As the floor of a refrigerator's warm machine bay, this part (2,000 a year) lies on side rails and 40 mm cross rails centred 70, 365 and 685 mm behind the cabinet's front plane, and the side walls stand on it with feet 30 mm deep, 762 mm apart outside. From that plane and the middle, M6 bolts join walls and rails 363 mm out, 150, 377.5 and 605 mm back; a 16 kg condensing unit has M8 bolts 32 and 402 mm back, 167 mm right and 123 mm left; a water tray has 5 mm pegs 615 mm back, 100 mm either side; and rear covers at 754 mm have 4.2 mm screws 13 mm above the rails, 197 and 242 mm right. The front grille's lower flange, with slots of 22 x 2.3 mm 39 mm forward, 280 mm either side, is pushed up from below.

The heaviest thing between the side rails is the condensing unit, 16 kg x 9.81 / 4 = 39 N at each bolt. Those bolts stand within 18 mm of a cross rail, so 1.52 mm sheet is stiff enough without ribs. Galvanised DX51D resists splashes and needs no paint.

It is laser cut and folded. The flat plate runs the full 762 mm under the walls' feet, so the M6 bolts clamp wall, floor and rail together through 6.6 mm holes. The upturned edges are only 701 mm wide, as the rear one must fit between the feet. The rear one is 22 mm high and takes the covers' screws in 3.2 mm pilot holes; the front one, 11 mm high, lies 40 mm ahead of the cabinet's face.

Two tabs 20 mm wide are bent down 8 mm at the front. They enter the grille's slots and keep its lower edge from being pulled forward.

The part in OpenSCAD (millimetres):

```openscad
// Base. The origin is on the room's floor, under the middle of the cabinet's front plane.
// x runs forward, y to the right and z up; the rails' top is at z = 100.

$fn = 96;

HALF = 381;
DEPTH = 755;
SKIN = 0.76;
PANEL = 1.21;
PLATE = 1.52;
LAP = 22;
FOOT = 30;
DECK = 380;
REAR = SKIN - DEPTH;  // face of the rear flanges
CASTOR_H = 80;
RAIL_H = 20;
BASE = CASTOR_H + RAIL_H;
FLOOR = BASE + PLATE;
UNIT_X = -217;
UNIT_Y = 22;
UNIT_HOLES = [370, 290];
TRAY_X = -615;
PEG = 5;
PEG_PITCH = 200;
POWER_Y = 222;  // where the two rear covers meet
FRONT = 50;
// tabs of the base that hold the grille's lower edge
HOOK_X = FRONT - 10;
HOOK_Y = 280;
HOOK_W = 20;
HOOK_L = 8;
PILOT = 3.2;
SIDES = [-1, 1];
eps = 0.01;

BASE_BOLTS = [for (s = SIDES, x = [-150, -DEPTH / 2, 150 - DEPTH]) [x, s * (HALF - 18), FLOOR + SKIN + PLATE]];
UNIT_BOLTS = [for (x = SIDES, y = SIDES) [UNIT_X + x * UNIT_HOLES.x / 2, UNIT_Y + y * UNIT_HOLES.y / 2, FLOOR + 2]];
REAR_SCREWS = [for (y = [POWER_Y - 25, POWER_Y + 20]) [REAR - PANEL, y, BASE + 13]];

module block(x0, x1, y0, y1, z0, z1) {
    translate([x0, y0, z0]) cube([x1 - x0, y1 - y0, z1 - z0]);
}

module pierce(places, d, reach = 6, turn = [0, 0, 0]) {
    for (p = places)
        translate(p) rotate(turn) cylinder(d = d, h = 2 * reach, center = true);
}

function unit(v) = v / norm(v);
function left(v) = [-v.y, v.x];
function reversed(list) = [for (i = [len(list) - 1 : -1 : 0]) list[i]];

// Arcs of radius r at the square left-hand bends of a line, about centres set in by reach.
function bends(line, reach, r) = [
    for (i = [1 : len(line) - 2])
        let (a = unit(line[i] - line[i - 1]), b = unit(line[i + 1] - line[i]),
             centre = line[i] + (b - a) * reach, steps = ceil($fn / 4))
        for (k = [0 : steps])
            centre + r * (a * sin(90 * k / steps) - b * cos(90 * k / steps))
];

// Sheet t thick on the left of a bent line in XZ, centred across y. Inner radius: t, 1 at least.
module fold(line, t, width) {
    r = max(t, 1);
    last = len(line) - 1;
    rotate([90, 0, 0])
        linear_extrude(height = width, center = true)
            polygon(concat(
                [line[0]],
                bends(line, r + t, r + t),
                [line[last], line[last] + t * left(unit(line[last] - line[last - 1]))],
                reversed(bends(line, r + t, r)),
                [line[0] + t * left(unit(line[1] - line[0]))]
            ));
}

module base() {
    difference() {
        union() {
            difference() {
                union() {
                    fold([[REAR, BASE + LAP], [REAR, BASE], [HOOK_X, BASE], [HOOK_X, BASE + 11]], PLATE, 2 * (HALF - FOOT - 0.5));
                    block(REAR + 4, 0, -HALF, HALF, BASE, FLOOR);
                }
                for (y = [-HOOK_Y, HOOK_Y])
                    block(HOOK_X - 4, FRONT, y - HOOK_W / 2 - 2, y + HOOK_W / 2 + 2, BASE - eps, DECK);
            }
            for (y = [-HOOK_Y, HOOK_Y])
                translate([0, y, 0])
                    fold([[HOOK_X, BASE - HOOK_L], [HOOK_X, FLOOR], [0, FLOOR]], PLATE, HOOK_W);
        }
        pierce(BASE_BOLTS, 6.6);
        pierce(UNIT_BOLTS, 9);
        pierce(REAR_SCREWS, PILOT, turn = [0, -90, 0]);
        pierce([for (s = SIDES) [TRAY_X, s * PEG_PITCH / 2, FLOOR]], PEG + 1.5);
    }
}

base();
```
